- Role: the finger segment next to the palm, on the ring and index fingers of a toy hand.
- Datum: the knuckle axis. The next joint's axis is 31 along z, and -y is the palm side.
- Both joints: a cross bar 11.1 wide and 3.8 thick with stubs of 3.15, 14.6 over their ends. They must go together by hand without tools.
- Knuckle: a stop backs the side walls 3.5 behind the axis, from 5.7 to 9.3 up. The palm's edge stops the bend at 62 degrees.
- Next segment: at 16 degrees of bend its wing needs a rest 3 below the upper axis, out to 6.2 behind. At 72 degrees its end face, from (0, 5.4) to (-7.5, 9) about its own axis, must land flat.
- Strap: 6 x 0.8, running 3.2 in front of both axes.
- Fingers sit at a 20 pitch.
- Loads: 67 N in the strap; 10 N sideways at a fingertip 86 up.
- 400,000 a year.

The part must flex to snap together and still resist a sideways push, so I separate the two jobs. A channel 15 mm wide, with a 1.2 mm wall on the palm side and an open back, gives stiffness. Beyond that wall the sides thicken to 1.8 mm ears with no tie across them, so they can spread over the stubs. Each ear must spread 1.6 mm to pass its stub. Taken as a beam 1.8 mm thick from the palm-side wall to the axis, an ear of 5.3 mm would strain 1.5 x 1.8 x 1.6 / 5.3² = 15%, and one of 6.6 mm 10%; PP takes about 8% once. So the palm-side wall and its cross ribs begin and end 8 mm from the axes. The ribs' ends lean 3 degrees toward the axes, which leaves each ear 7.5 mm free and a strain of 1.5 x 1.8 x 1.6 / 7.5² = 7.7%. The side walls alone run on at full depth to 5.3 mm from the knuckle, where their corners meet the palm's edge at 62 degrees.

The push makes about 860 N mm, or 66 N on each ear over 13 mm. On 1.6 mm of stub that is 13 MPa of bearing pressure. The holes are 3.4 mm, and a 35 degree ramp inside each ear's back edge leads the stubs in.

A cross rib at each end of the palm-side wall has a round crest 3.6 mm in front of the axes. That puts the 0.8 mm strap's middle at 3.2 mm, and the rib also stiffens the roots of the ears. With the ribs 8 mm from the axes, the strap cuts the bent joints' corners shorter than with ribs at 5.3 and 6.6 mm, so closing the finger takes about 0.6 mm more pull. I ask the trigger's designer for that much more travel.

The upper end is bevelled to meet the next segment at 72 degrees, and a ledge behind each ear takes its wing. A slide in the mould forms the pivot holes.

The part in build123d (millimetres):

```python
"""First segment. An open channel, which is laid over its strap from the palm side."""

import math
from build123d import *

DRAFT = 1
PLAY = 0.25
FINGER_WIDE = 15
FINGERS = {"little": (23, 26), "ring": (31, 30), "middle": (36, 30), "index": (31, 30)}  # first and middle segment, axis to axis
SHUT = (62, 72, 58)
FINGER_BACK, FINGER_FRONT, FINGER_WALL, FINGER_EDGE = 3.5, 7.5, 1.2, 1.2  # behind and before the axes
EAR_THICK, EAR_R = 1.8, 3  # beyond the palm-side wall, the side walls are thicker and end in ears round the pivots
FIRST_PLATE = (8, 8)  # the palm-side wall begins and ends so far from the axes, which leaves the ears long enough to spread over the stubs
FIRST_CORNER = 5.3  # the side walls' lower corner, which meets the palm's edge
MIDDLE_PLATE = (9, 7.2)
MIDDLE_HEEL = 5.4
SHUT_OFF = 3  # degrees, at the ends of the palm-side wall
PAST = 7  # further behind or beyond an axis than any side wall reaches
HOLE_D = 3.4
EAR_RAMP = 1
RAMP_ANGLE = 35
LEDGE_DROP, LEDGE_BACK, LEDGE_HIGH, LEDGE_LONG = 3, 6.2, 1.5, 8  # outer joints: a ledge behind each ear, below the axis, on which a wing of the cross bar lands
STRAP_WIDE = 6
STRAP_THICK = 0.8
STRAP_OFFSET = 3.2
YOKE_THICK, YOKE_CREST, YOKE_GUSSET = 2.6, 0.5, 1.2  # a rib across each end of the palm-side wall carries the strap and stiffens the ears; its gussets end so far behind the axes
FIRST_BED = -STRAP_OFFSET - STRAP_THICK / 2


def tan(degrees):
    return math.tan(math.radians(degrees))


def rounded_polygon(corners):
    """A sketch through corners (x, y, radius)."""
    with BuildSketch() as plan:
        Polygon(*[c[:2] for c in corners], align=None)
        for x, y, radius in corners:
            if radius:
                fillet(plan.vertices().sort_by_distance((x, y, 0))[0], radius)
    return plan.sketch


def mirrored(corners):
    """The corners of a right half, followed by those of the left one."""
    return corners + [(-x, *rest) for x, *rest in reversed(corners)]


def across(corners, wide):
    """A side profile through corners (y, z), drawn out across x."""
    with BuildPart() as body:
        with BuildSketch(Plane.YZ):
            Polygon(*corners, align=None)
        extrude(amount=wide / 2, both=True)
    return body.part


def along(half, z0, z1):
    """A cross-section, given by the corners (x, y, radius) of its right half, drawn out from z0 to z1."""
    with BuildPart() as body:
        with BuildSketch(Plane.XY.offset(z0)):
            add(rounded_polygon(mirrored(half)))
        extrude(amount=z1 - z0, dir=(0, 0, 1))
    return body.part


def turned(point, degrees):
    """A point (y, z) of a side view, turned about the origin the way a finger bends."""
    return tuple(Vector(0, *point).rotate(Axis.X, degrees))[1:]


def pivot_holes(heights):
    """The holes through both side walls, on the axes at these heights."""
    with BuildPart() as holes:
        with Locations(*[(0, 0, z) for z in heights]):
            Cylinder(HOLE_D / 2, 2 * FINGER_WIDE, rotation=(0, 90, 0))
    return holes.part


def ear_ramps(heights):
    """The lead-in for the stubs, inside the back edge of each ear."""
    inner, run = FINGER_WIDE / 2 - EAR_THICK, EAR_RAMP / tan(RAMP_ANGLE)
    with BuildPart() as ramps:
        with BuildSketch(*[Plane.XY.offset(z) for z in heights]):
            Polygon(*mirrored([(inner - EAR_RAMP, FINGER_BACK - 2 * run), (inner + 2 * EAR_RAMP, FINGER_BACK + run)]), align=None)
        extrude(amount=HOLE_D / 2, both=True)
    return ramps.part


def finger_section(long):
    half = FINGER_WIDE / 2
    return along([(half - FINGER_FRONT * tan(DRAFT), -FINGER_FRONT, FINGER_EDGE), (half, 0, 0), (half - PAST * tan(DRAFT), PAST, 0)], -PAST, long + PAST)


def plate_span(z0, z1, wide):
    """All that lies behind the palm-side wall from z0 to z1; it widens toward the back."""
    lean = (FINGER_FRONT + PAST) * tan(SHUT_OFF)
    return across([(-FINGER_FRONT, z0), (PAST, z0 - lean), (PAST, z1 + lean), (-FINGER_FRONT, z1)], wide)


def channel(z0, z1):
    """The hollow behind the palm-side wall, open at the back."""
    half, floor = FINGER_WIDE / 2 - FINGER_WALL, FINGER_WALL - FINGER_FRONT
    with BuildPart() as room:
        add(along([(half + floor * tan(DRAFT), floor, 0.4), (half + PAST * tan(DRAFT), PAST, 0)], z0 - PAST, z1 + PAST))
        add(plate_span(z0, z1, FINGER_WIDE), mode=Mode.INTERSECT)
    return room.part


def windows(z0, z1, wall=EAR_THICK):
    """The openings between the side walls beyond both ends of the palm-side wall."""
    half, front = FINGER_WIDE / 2 - wall, FINGER_FRONT + 1
    with BuildPart() as room:
        add(along([(half + front * tan(DRAFT), -front, 0), (half, 0, 0), (half + PAST * tan(DRAFT), PAST, 0)], -2 * PAST, z1 + 4 * PAST))
        add(plate_span(z0, z1, FINGER_WIDE), mode=Mode.SUBTRACT)
    return room.part


def hollow(z0, z1, bed):
    # The room behind a palm-side wall from z0 to z1. A yoke across each end stiffens the ears; the strap bends over its round crest, between two gussets
    inner, radius = FINGER_WIDE / 2 - EAR_THICK, YOKE_THICK / 2 - 0.1
    throat = [(STRAP_WIDE / 2 + PLAY, bed - YOKE_CREST, 0), (inner, YOKE_GUSSET, 0), (inner + PAST * tan(DRAFT), PAST, 0)]
    with BuildPart() as room:
        add(along(throat, z0 - 1, z1 + 1))
        with Locations((0, bed - radius, z0 + radius), (0, bed - radius, z1 - radius)):
            Cylinder(radius, FINGER_WIDE, rotation=(0, 90, 0), mode=Mode.SUBTRACT)
        add([channel(z0 + YOKE_THICK, z1 - YOKE_THICK), windows(z0, z1)])
    return room.part


def closing_stop(heel, plate, bend):
    """The slope of the side walls' upper end, from the palm side inward: the next segment's side walls, which run from its heel to its plate, meet it at this bend."""
    (y0, z0), (y1, z1) = turned((0, heel), bend), turned((-FINGER_FRONT, plate), bend)
    return [(-FINGER_FRONT, z0 + (z1 - z0) * (-FINGER_FRONT - y0) / (y1 - y0)), (y0, z0)]


def cheeks(foot, head, long):
    """A segment before it is hollowed. foot: its lower end, from the back to the palm side; head: its closing stop, from the upper axis. Ear and ledge follow."""
    ledge = [(FINGER_BACK, 0), (FINGER_BACK, -LEDGE_DROP), (LEDGE_BACK, -LEDGE_DROP), (LEDGE_BACK, -LEDGE_DROP - LEDGE_HIGH), (FINGER_BACK, -LEDGE_DROP - LEDGE_LONG)]
    with BuildPart() as body:
        with BuildSketch(Plane.YZ):
            Polygon(*foot, *[(y, long + z) for y, z in (*head, (-EAR_R / 2, head[-1][1]), *ledge)], align=None)
            with Locations(*[((FINGER_BACK - EAR_R) / 2, z) for z in ((long,) if foot[0][1] else (0, long))]):
                SlotOverall(FINGER_BACK + EAR_R, 2 * EAR_R)
        extrude(amount=FINGER_WIDE, both=True)
        add(finger_section(long), mode=Mode.INTERSECT)
    return body.part


def first_plate(long):
    return FIRST_PLATE[0], long - FIRST_PLATE[1]


long = FINGERS["ring"][0]

plate = first_plate(long)
with BuildPart() as segment:
    add(cheeks([(FINGER_BACK, 0), (-EAR_R, 0), (-FINGER_FRONT, FIRST_CORNER)], closing_stop(MIDDLE_HEEL, MIDDLE_PLATE[0], SHUT[1]), long))
    add([hollow(*plate, FIRST_BED), pivot_holes((0, long)), ear_ramps((0, long))], mode=Mode.SUBTRACT)

result = segment.part
```
